An emergency stop button sits in a rounded corner of a robot's body cover, in a yellow surround. The cover is 3 mm thick there and has an outer radius of 133.4 mm about an upright axis. Its opening is cut to suit this part, but the mould draws it at a slant, so its edges are uneven and must be hidden. The button needs a 22.3 mm panel hole; its 30 mm head rises 20 mm from the panel and is released by a twist of the fingers. A contact strip lower down stands 13.6 mm out from the cover at this corner, and must touch an obstacle before the button does. People hit the button hard. Two per robot, 2,000 a year.

On the cover's surface the button's head would stand 20 mm out, 6 mm beyond the contact strip. A well 10 mm deep brings it back to 10 mm, behind the strip.

The well is oblong, 53.6 x 34.6 mm inside: about 12 mm is free at each side of the head for the fingers that twist it, while the height stays small. Its floor is 2 mm thick and takes the button's nut.

A 1.5 mm flange follows the cover's curve and reaches past the opening all round, which hides its uneven edges. It lies outside, so a blow on the button presses it against the cover and doesn't load the glue. Moulding in yellow PC-ABS gives the curve and the colour in one step, with drafted walls of about 1.7 mm.

CAD program (CadQuery, mm):

```python
"""Stop bezel. The yellow well of a corner stop button; its z points out of the cover."""

import math
import cadquery as cq

CORNER_R = 140
DRAFT = 2
COVER_INSET = 5
COVER_Z = 44
STOP_Z = 90
STOP_SINK = 10
STOP_HOLE = 22.3
BEZEL_L, BEZEL_D = 57, 38


def drafted(length, d, z0, z1, angle=1):
    """A solid slot that narrows from z0 down to z1."""
    return cq.Workplane("back", origin=(0, 0, z0)).slot2D(length, d).extrude(z0 - z1, taper=angle)


def skin_r(z):
    """The covers' corner radius at a height."""
    return CORNER_R - COVER_INSET - (z - COVER_Z) * math.tan(math.radians(DRAFT))


r = skin_r(STOP_Z)
skin = cq.Workplane("XZ", origin=(0, 0, -r))

bezel = (
    cq.Workplane("XY", origin=(0, 0, -STOP_SINK))
    .slot2D(BEZEL_L + 7, BEZEL_D + 6)
    .extrude(STOP_SINK + 2)
    .cut(skin.circle(r + 0.05).extrude(BEZEL_D, both=True))
    .union(drafted(BEZEL_L, BEZEL_D, 1, -STOP_SINK - 2))
    .intersect(skin.circle(r + 1.5).extrude(BEZEL_D, both=True))
    .cut(drafted(BEZEL_L - 3.4, BEZEL_D - 3.4, 2, -STOP_SINK))
    .cut(cq.Workplane("XY", origin=(0, 0, -STOP_SINK - 2)).circle(STOP_HOLE / 2).extrude(STOP_SINK + 2))
)

result = bezel
```
